This part is the touch guard at the front of a 1500 V DC plug. Measure from the front end of the plug's nylon nose. There the nose has a 9.9 mm bore, 5.6 mm deep, inside an 11.5 mm seat that carries a rubber seal. The guard must form the seal's front wall. A live socket starts 4.3 mm inside the bore. A 6.0 mm pin enters through the guard and has to be led to the middle. The nose enters a shroud of 13.6 mm bore at the seal.

With the plug open, live metal must lie at least 5 mm behind the rim, and a 12 mm finger must not reach it. Our coding pattern is four inward ribs at 90 degrees, 1 mm wide and 0.4 mm high. The joint to the nose must be permanent, with no glue. Plastic to V-0; 200,000 a year.

The guard is injection moulded in the nose's own material, PA6-GF30 V0, so the two can be welded ultrasonically without glue. As moulded, the 9.9 mm tail carries a bead 0.1 mm high and 1.5 mm long, which melts into the joint all round.

The head is 13.4 mm across, leaving 0.1 mm a side in the shroud, and 2.4 mm long. Its back face holds the seal on its seat. With the 4.3 mm to the socket, live metal lies 6.7 mm behind the rim.

The mouth is 8.6 mm across, so a 12 mm finger's shank cannot follow its tip in. Inside, the bore closes in a funnel to 6.6 mm, which brings the pin within 0.3 mm of centre. The tail stops 0.2 mm short of the socket. The four ribs run along the bore, so a plain core forms them with no slides.

The model, in OpenSCAD:

```openscad
// Nose sleeve. Touch guard with four coding keys; its funnel leads the pin into the socket. Origin: the middle of its tip.
// Drawn as welded. The mould must add the bead: 0.1 mm high all round the tail, over SHEAR_L from the head's back face.

$fn = 96;

GUIDE_DRAFT = 0.5;
NOSE_D = 13.4;
NOSE_TIP = -11.3;
SLEEVE_BACK = -8.9;
STEP_BORE = 9.9;
SHEAR_L = 1.5;  // ultrasonic shear joint all round the sleeve's tail, on the dry side of the seal
MOUTH_D = 8.6;
MOUTH_CHAMFER = 0.9;
MOUTH_DEPTH = 5;
THROAT_D = 8.1;
GUARD_D = 6.6;
GUARD_END = -4.8;
KEY_W = 1;
KEY_H = 0.4;
eps = 0.05;

head = SLEEVE_BACK - NOSE_TIP;
length = GUARD_END - NOSE_TIP;
tail = STEP_BORE / 2;
lean = tan(GUIDE_DRAFT);
key_r = MOUTH_D / 2 - KEY_H;

module wall() {
    tip_chamfer = 0.5;
    tail_chamfer = 0.4;
    joint_end = [tail - SHEAR_L * lean, head + SHEAR_L];
    tail_end = [tail - 0.15, length];
    flank = joint_end - tail_end;

    polygon([
        [MOUTH_D / 2 + MOUTH_CHAMFER, 0],
        [NOSE_D / 2 - tip_chamfer, 0],
        [NOSE_D / 2, tip_chamfer],
        [NOSE_D / 2, head],
        [tail, head],
        joint_end,
        tail_end + tail_chamfer * flank / norm(flank),
        tail_end - [tail_chamfer, 0],
        [GUARD_D / 2, length],
        [GUARD_D / 2, length - 0.6],
        [THROAT_D / 2, MOUTH_DEPTH],
        [MOUTH_D / 2, MOUTH_CHAMFER]
    ]);
}

module key() {
    linear_extrude(height = KEY_W, center = true)
        polygon([
            [key_r + MOUTH_CHAMFER, 0],
            [MOUTH_D / 2 + MOUTH_CHAMFER + eps, 0],  // eps into the wall
            [MOUTH_D / 2, MOUTH_DEPTH + 0.5],
            [THROAT_D / 2 - KEY_H, MOUTH_DEPTH + 0.5],
            [key_r, MOUTH_CHAMFER]
        ]);
}

module sleeve() {
    union() {
        rotate([-90, 0, 0])
            rotate_extrude()
                wall();
        for (angle = [0:90:270])
            rotate([0, angle, 0])
                key();
    }
}

sleeve();
```
